- Holds the meat pan in front of a kebab spit and catches fat beside it.
- Datum: spit axis at counter level; x right, y rear, z up.
- Rests on two bearers, top z 129.85.
- Pan: x −241 to 331, y −440 to −78. Its lids lie at z 191.
- A front sheet at y −445 spans x −365 to 388, top z 224. A back wall stands at y −75. Both are joined to the tray.
- Behind the back wall, a drip tray reaches right to x 332. It lifts out upward.
- A fixed channel fills x −365 to −310 behind y −277. Its drip ledge ends at x −256, z 212.
- A clamp block sits on the right wall, with two M4 threads at y −245, z 159.5 and 180.5.
- A warming plate of up to 80 °C touches the floor from below.
- 150 a year.

The pan sets the trough. It is 580 mm wide outside, which leaves 2.5 mm beside each end of the pan. On the right, the heads of the clamp block's screws take 2.2 mm of that and leave 0.3 mm, so the pan has 2.8 mm of play in all. The walls rise to z 202, 11 mm above the level on which the lids lie.

From the wall tops, two wings slope up to z 223 to meet the front sheet: 10° on the left and 23° on the right. Fat that lands on them runs back into the trough. The right wing runs on behind the back wall, 55 mm along its inner edge and 100 mm along its outer one. From bare edges there, fat would drip onto the counter, 3 mm or more outside the drip tray. So the inner and slanting edges of this end have a 12 mm upstand, which leads the fat forward into the trough. It stands upright: square to the wing, it would lean 4.7 mm inward and catch the drip tray as that lifts out. Its corner is welded tight, and so is its joint with the end of the right wall. There the weld also fills the bend relief, about 4 by 5 mm, over a copper backing bar. The left wing keeps its full width only to y −281, 4 mm in front of the channel, and a 12 mm upstand closes the outer half of that edge. Behind it a strip 30 mm wide goes on under the ledge, overlapping it by 19 mm, so its drips land in the tray. The right wing's outer edge is folded down.

All this is one blank of 1.52 mm 304, laser-cut, folded, and passivated after welding. The flat floor lets the warming plate lie against it. Two 4.5 mm holes take the clamp block's screws.

The part in CadQuery (millimetres):

```python
"""Front tray."""

import math
import cadquery as cq

SKIN = 1.52
PANEL = 1.9
P13 = 12.7
TUBE = 31.75
BEAM_W = 25.4
BEAM_H = 38.1
CLEARANCE = {3: 3.4, 4: 4.5, 4.2: 4.5, 5: 5.5, 6: 6.6, 8: 9}
BLOCK_H = 30
SEAT_DEPTH = 0.8
RIGHT = (1, 0, 0)
COL_X1 = -378
COL_Y0 = -277
SPINE_X1 = COL_X1 - PANEL
FOOT_X1 = SPINE_X1 + P13
FRAME_Z0 = 60
FRAME_Z1 = FRAME_Z0 + TUBE
APPROACH_SEAT_X = FOOT_X1 + BLOCK_H
BEAM_X0 = APPROACH_SEAT_X - SEAT_DEPTH
BEAM_X1 = BEAM_X0 + BEAM_W
TRAY_X0, TRAY_X1, TRAY_Y0, TRAY_Y1, TRAY_Z0, TRAY_Z1 = -245, 335, -445, -75, FRAME_Z1 + BEAM_H, 202
RIM_X0, RIM_X1, RIM_Z = -365, 384, 223
LOCK_Z = 170
LOCK_Y = -245


def at_y(y):
    """Sketches on it are in x and z, and grow toward the front."""
    return cq.Plane.named("XZ", origin=(0, y, 0))


def facet(plane, points):
    return [plane.toWorldCoords(p) for p in points]


def strip(plane, path, length):
    """The facets of a section that runs straight out of a plane."""
    return [facet(plane, [(*a, 0), (*b, 0), (*b, length), (*a, length)]) for a, b in zip(path, path[1:])]


def flange(a, b, reach):
    """The facet that hangs on the edge from a to b."""
    a, b, reach = cq.Vector(a), cq.Vector(b), cq.Vector(reach)
    return [a, b, b + reach, a + reach]


def outline(points):
    return cq.Face.makeFromWires(cq.Wire.makePolygon(points, close=True))


def bend_radius(t):
    return t if t < 3 else 1.25 * t


def fold(t, metal, *facets):
    """One folded blank. The facets are its sharp-cornered outlines on one face of the sheet, and the metal lies that way from the first.
    Each facet is bent from the first earlier one that it meets; where it meets others, a corner is left open for the weld."""
    facets, r = [[cq.Vector(p) for p in points] for points in facets], bend_radius(t)
    rims = [list(zip(points, points[1:] + points[:1])) for points in facets]
    spins = [sum((a.cross(b) for a, b in rim), cq.Vector()).normalized() for rim in rims]
    faces = [outline(points) for points in facets]
    sides, bends = [spins[0] * math.copysign(1, spins[0].dot(cq.Vector(metal)))], []
    for child in range(1, len(facets)):
        for parent in range(child):
            for (a, b), (c, d) in ((p, q) for p in rims[parent] for q in rims[child]):
                along = (b - a).normalized()
                low, high = sorted(((c - a).dot(along), (d - a).dot(along)))
                low, high = max(low, 0), min(high, (b - a).Length)
                if high - low < 1 or max((p - a).cross(along).Length for p in (c, d)) > 1e-4:
                    continue
                into = (spins[parent].cross(along), spins[child].cross((d - c).normalized()))
                angle = math.acos(-into[0].dot(into[1]))
                outside, bent = into[1].dot(sides[parent]) > 0, len(sides) == child
                back = (t * outside + r * bent) * math.tan(angle / 2) + 0.15 * (not bent)
                for k, way in zip((parent, child), into):
                    ends = (a + along * (low - 1.5 * t) - way * 0.1, a + along * (high + 1.5 * t) - way * 0.1)
                    trimmed = faces[k].cut(outline(flange(*ends, way * (back + 0.1))))
                    faces[k] = max(trimmed.Faces(), key=lambda f: f.Area())
                if bent:
                    hinge = into[1].cross(into[0]).normalized()
                    side = sides[parent]
                    sides.append(side * math.cos(angle) + hinge.cross(side) * math.sin(angle))
                    bends.append((parent, child, a, along, into, back, hinge, angle, r + t if outside else -r))
    solids = [cq.Solid.extrudeLinear(face, side * t) for face, side in zip(faces, sides)]
    for parent, child, a, along, into, back, hinge, angle, lift in bends:
        spans = []
        for k, way in zip((parent, child), into):
            corners = [v.Center() - a for v in faces[k].Vertices()]
            spans.append(sorted(v.dot(along) for v in corners if (v - way * back).cross(along).Length < 1e-4))
        low = max(s[0] for s in spans) + 0.6 * t * (abs(spans[0][0] - spans[1][0]) > 1e-4)
        high = min(s[-1] for s in spans) - 0.6 * t * (abs(spans[0][-1] - spans[1][-1]) > 1e-4)
        root = a + into[0] * back
        section = outline(flange(root + along * low, root + along * high, sides[parent] * t))
        axis = root + sides[parent] * lift
        solids.append(cq.Solid.revolve(section, math.degrees(angle), axis, axis + hinge))
    return cq.Workplane(obj=solids[0].fuse(*solids[1:]).clean())


def left(x, y):
    return x, y, TRAY_Z1 + (RIM_Z - TRAY_Z1) * (x - TRAY_X0) / (RIM_X0 - TRAY_X0)


y0, wing_y1, neck = TRAY_Y0 + SKIN, COL_Y0 - 4, -275
walls = strip(at_y(TRAY_Y1), [(TRAY_X0, TRAY_Z1), (TRAY_X0, TRAY_Z0), (TRAY_X1, TRAY_Z0), (TRAY_X1, TRAY_Z1)], TRAY_Y1 - y0)
tray = fold(
    SKIN, RIGHT, *walls,
    [left(TRAY_X0, y0), left(RIM_X0, y0), left(RIM_X0, wing_y1), left(neck, wing_y1), left(neck, TRAY_Y1), left(TRAY_X0, TRAY_Y1)],
    flange(left(RIM_X0, wing_y1), left(BEAM_X1 - 4, wing_y1), cq.Vector(RIM_Z - TRAY_Z1, 0, TRAY_X0 - RIM_X0).normalized() * 12),
    [(TRAY_X1, y0, TRAY_Z1), (RIM_X1, y0, RIM_Z), (RIM_X1, 25, RIM_Z), (TRAY_X1, -20, TRAY_Z1)],
    flange((RIM_X1, y0, RIM_Z), (RIM_X1, 22, RIM_Z), (6, 0, -14)),
    flange((TRAY_X1, TRAY_Y1, TRAY_Z1), (TRAY_X1, -20, TRAY_Z1), (0, 0, 12)),  # behind the back wall, this upstand and the next lead the fat forward
    flange((TRAY_X1, -20, TRAY_Z1), (RIM_X1, 25, RIM_Z), (0, 0, 12)),
)

# Lock block screws
lock_holes = (
    cq.Workplane("YZ")
    .workplane(offset=TRAY_X1 - 2 * SKIN)
    .pushPoints([(LOCK_Y, LOCK_Z + z) for z in (-10.5, 10.5)])
    .circle(CLEARANCE[4] / 2)
    .extrude(3 * SKIN)
)

result = tray.cut(lock_holes)
```
